- Flooded housing for radio equipment on an underwater vehicle's mast; radio waves must pass. 12 a year.
- Datum: mast axis at the housing's underside; x along the vehicle.
- Post: 40 mm tube with 30 mm bore, entering 40 mm. Its M5 threads face one flank, 15 and 30 mm up.
- Cover: 148 x 78 mm with round ends, seated 134 mm up. Its four M4 screws at x ±54, y ±25 also hold a 3 mm antenna plate. Two cable ties, 4.8 mm wide, go round housing and cover at x −24 and x 32.
- A 92 x 24 mm radio hangs 50 mm down from that plate.
- Compass, 30 x 30 x 20 mm: x 48, two M4 threads below, 18 mm apart along x.
- Beacon, 30 x 36 x 76 mm: x −48, two M4 threads below, 26 mm apart along y. Its 16 mm lens must stand 17 mm out below the housing, to flash round the horizon.
- A hand may pull with 100 N. Air must leave on diving and water on lifting.

Radio has to pass, which rules out metal, and the inside needs a socket, pillars and a thin shell together. Powder-printed PA12 gives all of it in one piece, with no mould for 12 a year.

The shell is 3 mm thick and follows the cover's outline. The post enters a 40.6 mm socket and stops on a ledge. A 14 mm web ties the socket to both flanks, so a pull on the shell reaches the post directly, and the two M5 screws run through that web.

Four 12 mm pillars rise to the cover. They take heat-set M4 inserts, because threads in nylon would wear. Their holes are 5.6 mm, because 5 mm would be 0.6 mm too tight for the usual insert; 3.2 mm of wall stays round them. The beacon clears the pillars by 1 mm and the radio by 5 mm.

The lens stands out through a 17 mm hole in the floor. Two 8 mm drains, one on each side of the web, empty the housing, and narrow slots at the top of both flanks let air out. At x ±32 the cable tie at x 32 would lie across the front drain and cover about 70% of it, and the web keeps that half from draining aft. So the drains lie at x ±40, which leaves 1.6 mm between drain and tie, and at y ±24, 2 mm clear of the beacon. Shallow grooves mark the outside.

The model, in FreeCAD:

```python
"""Mast head."""

import FreeCAD as App
import Part
from FreeCAD import Vector

POST_D = 40
HEAD_L = 148
HEAD_W = 78
HEAD_H = 134
HEAD_WALL = 3
HEAD_FILLET, HEAD_SEAM_Z, HEAD_SEAM, HEAD_VENT_X, HEAD_VENT = 8, (25, 82), (0.8, 0.5), (-52, 0, 52), (2.5, 27)
HEAD_PANEL_X, HEAD_PANEL_TOP = (-48, -4), 106
HEAD_SOCKET = 40
HEAD_SCREW_Z = (15, 30)
HEAD_DRAIN_AT = (40, 24)  # clear of the cable tie at x 32 and of the beacon
PILLAR_AT = (54, 25)
PILLAR_D = 12
INSERT_HOLE = 5.6  # for a heat-set M4 insert
HEAD_UNIT_X = 48
COMPASS_SCREW_X = 9
BEACON_SCREW_Y = 13
LENS_D = 16
CLEARANCE = {3: 3.4, 4: 4.5, 5: 5.5, 6: 6.6, 8: 9, 10: 11}
SUNK_HEAD = 2.24
SINK = 0.2
POINT = 0.3  # of a 118 degree drill, in diameters
Y = Vector(0, 1, 0)
Z = Vector(0, 0, 1)
BOTH = (1, -1)
CORNERS = [(1, 1), (-1, 1), (-1, -1), (1, -1)]


def plain(at, along, d, depth):
    return {"at": Vector(*at), "along": along, "d": d, "depth": depth}


def clear(at, along, m, depth):
    return plain(at, along, CLEARANCE[m], depth)


def sunk(at, along, m, depth):
    return {**clear(at, along, m, depth), "countersink": round(SUNK_HEAD * m + 2 * SINK, 2)}


def drill(part, holes):
    """Cuts the holes out of the part."""
    tools = []
    for h in holes:
        r, depth = h["d"] / 2, h["depth"]
        mouth = h.get("countersink", h["d"]) / 2
        side = [(mouth + 0.5, -0.5), (r, mouth - r)] if "countersink" in h else []
        outline = [(0, -1.5), (side[0][0] if side else r, -1.5), *side, (r, depth), (0, depth + POINT * h["d"])]
        tool = half_section(outline).revolve(Vector(0, 0, 0), Z, 360)
        tool.Placement = App.Placement(h["at"], App.Rotation(Z, h["along"]))
        tools.append(tool)
    return part.cut(tools)


def half_section(points):
    corners = [Vector(u, 0, v) for u, v in points]
    return Part.Face(Part.makePolygon(corners + corners[:1]))


def stadium(length, width, z=0.0):
    r = width / 2
    x = length / 2 - r
    return Part.Face(Part.Wire([
        Part.LineSegment(Vector(-x, -r, z), Vector(x, -r, z)).toShape(),
        Part.Arc(Vector(x, -r, z), Vector(x + r, 0, z), Vector(x, r, z)).toShape(),
        Part.LineSegment(Vector(x, r, z), Vector(-x, r, z)).toShape(),
        Part.Arc(Vector(-x, r, z), Vector(-x - r, 0, z), Vector(-x, -r, z)).toShape(),
    ]))


def block(length, width, height, x, z):
    """A box that stands on z, centred on x and on the middle plane."""
    return Part.makeBox(length, width, height, Vector(x - length / 2, -width / 2, z))


PILLARS = [(sx * PILLAR_AT[0], sy * PILLAR_AT[1]) for sx, sy in CORNERS]
COMPASS_SCREWS, BEACON_SCREWS = tuple((s * COMPASS_SCREW_X, 0) for s in BOTH), tuple((0, s * BEACON_SCREW_Y) for s in BOTH)
HEAD_UNITS = {"Compass": (HEAD_UNIT_X, COMPASS_SCREWS), "Recovery beacon": (-HEAD_UNIT_X, BEACON_SCREWS)}


def head_holes():
    screws = [sunk((0, HEAD_W / 2, z), -Y, 5, HEAD_W / 2 - 18) for z in HEAD_SCREW_Z]
    inserts = [plain((x, y, HEAD_H), -Z, INSERT_HOLE, 12) for x, y in PILLARS]
    return screws + inserts


def head_floor_holes():
    drains = [plain((s * HEAD_DRAIN_AT[0], s * HEAD_DRAIN_AT[1], 0), Z, 8, HEAD_WALL + 1) for s in BOTH]
    screws = [clear((at + x, y, 0), Z, 4, HEAD_WALL + 1) for at, places in HEAD_UNITS.values() for x, y in places]
    return [*drains, *screws, plain((-HEAD_UNIT_X, 0, 0), Z, LENS_D + 1, HEAD_WALL + 1)]


def head_body(inset):
    body = stadium(HEAD_L - 2 * inset, HEAD_W - 2 * inset, inset).extrude(Vector(0, 0, HEAD_H - inset))
    return body.makeFillet(HEAD_FILLET - inset, [e for e in body.Edges if e.CenterOfMass.z < inset + 0.01])


def head_seams():
    """Two round the head, one down each flank, and a panel on each flank above them."""
    width, depth = HEAD_SEAM
    upper, (aft, fore) = HEAD_SEAM_Z[-1], HEAD_PANEL_X
    seams = [block(2 * HEAD_L, 2 * HEAD_W, width, 0, z - width / 2) for z in HEAD_SEAM_Z]
    seams.append(block(width, 2 * HEAD_W, upper - HEAD_FILLET, 0, HEAD_FILLET))
    seams += [block(width, 2 * HEAD_W, HEAD_PANEL_TOP - upper, x, upper) for x in (aft, fore)]
    seams.append(block(fore - aft + width, 2 * HEAD_W, width, (aft + fore) / 2, HEAD_PANEL_TOP - width / 2))
    core = stadium(HEAD_L - 2 * depth, HEAD_W - 2 * depth).extrude(Vector(0, 0, HEAD_H))
    return seams[0].multiFuse(seams[1:]).removeSplitter().cut(core)


def head_vent(x):
    """A slot with a round foot, open at the top."""
    width, length = HEAD_VENT
    r = width / 2
    foot, top = HEAD_H - length + r, HEAD_H + length
    left, right = Vector(x - r, -HEAD_W, foot), Vector(x + r, -HEAD_W, foot)
    arc = Part.Arc(left, Vector(x, -HEAD_W, foot - r), right).toShape()
    sides = Part.makePolygon([right, Vector(x + r, -HEAD_W, top), Vector(x - r, -HEAD_W, top), left])
    return Part.Face(Part.Wire([arc] + sides.Edges)).extrude(Vector(0, 2 * HEAD_W, 0))


def make_mast_head():
    """A free-flooding radome, vented under its cap."""
    head = head_body(0).cut(head_body(HEAD_WALL)).cut(head_seams())
    head = head.cut([head_vent(x) for x in HEAD_VENT_X])
    inside = [
        Part.makeCylinder(POST_D / 2 + 4, HEAD_SOCKET, Vector(0, 0, HEAD_WALL)),
        block(14, HEAD_W - HEAD_WALL - 1, HEAD_SOCKET, 0, HEAD_WALL),
    ]
    inside += [Part.makeCylinder(PILLAR_D / 2, HEAD_H - HEAD_WALL, Vector(x, y, HEAD_WALL)) for x, y in PILLARS]
    head = head.multiFuse(inside).removeSplitter()
    socket, ledge = POST_D / 2 + 0.3, POST_D / 2 - 1.5
    bore = half_section([(0, 0), (socket + 0.8, 0), (socket, 0.8), (socket, HEAD_SOCKET - 0.2), (ledge, HEAD_SOCKET + 1.5), (ledge, HEAD_H), (0, HEAD_H)])
    head = head.cut(bore.revolve(Vector(0, 0, 0), Z, 360))
    return drill(head, head_holes() + head_floor_holes()).removeSplitter()


result = make_mast_head()
Part.show(result)
```
